- The turning half of a trolley drawbar's hinge. The drawbar tips up and down on it: 18° in a running train, and past upright when it is uncoupled.
- Datum: the hinge axis and its middle.
- Inside: a fixed steel sleeve, 16 mm across, clamped between two bracket cheeks that stand 66 mm to each side.
- Outside: the drawbar, a steel plate 8 mm thick with a base 120 mm wide, meets it square on and level with the axis. It is welded on.
- Pull: 2,350 N at most, at an eye 147 mm ahead of the axis; square to the axis on the straight, and about 25° off in bends.
- Movement is slow and seldom. Damp air, dirt, no regular greasing.
- 360 a year.

Slow, rare movement doesn't call for a bush. At 2,350 N the pressure on the sleeve is 2,350/(130 x 16) = 1.1 MPa on the straight, and some 4 MPa at one end in bends, so steel on steel will do, provided that it can't seize.

That is why I take generous play: tube of 22 x 2.5 mm has a 17 mm bore, 1 mm over the sleeve. Zinc, some dirt and the slight distortion from welding all fit in that gap.

The length of 130 mm leaves 1 mm to each cheek, so the drawbar is guided sideways but never clamped. It also stands 5 mm past the drawbar's base at each end, which gives the weld a place to finish.

A wall of 2.5 mm takes the weld to an 8 mm plate without burning through. The piece is S235, sawn square from stock tube with no further machining, welded to the drawbar and zinc plated together with it.

The model, in build123d:

```python
"""Hinge tube. The hinge axis is z; the origin lies at one end of the tube, so the brief's datum is at z = 65."""

from build123d import *

HINGE_BRACKET_GAP = 132
HINGE_TUBE_D = 22
HINGE_TUBE_WALL = 2.5
UP = (Align.CENTER, Align.CENTER, Align.MIN)
CUT = Mode.SUBTRACT


def facing(point, way, across=None):
    """A place at point whose z looks along way."""
    return Location(Plane(point, x_dir=across, z_dir=way))


def rod(d, start, end, mode=Mode.ADD):
    way = Vector(end) - Vector(start)
    with Locations(facing(start, way)):
        Cylinder(d / 2, way.length, align=UP, mode=mode)


def disc(d, z0, z1, mode=Mode.ADD):
    rod(d, (0, 0, z0), (0, 0, z1), mode)


HINGE_TUBE_L = HINGE_BRACKET_GAP - 2
outer = HINGE_TUBE_D
bore = HINGE_TUBE_D - 2 * HINGE_TUBE_WALL
length = HINGE_TUBE_L

with BuildPart() as part:
    disc(outer, 0, length)
    disc(bore, 0, length, CUT)

result = part.part
```
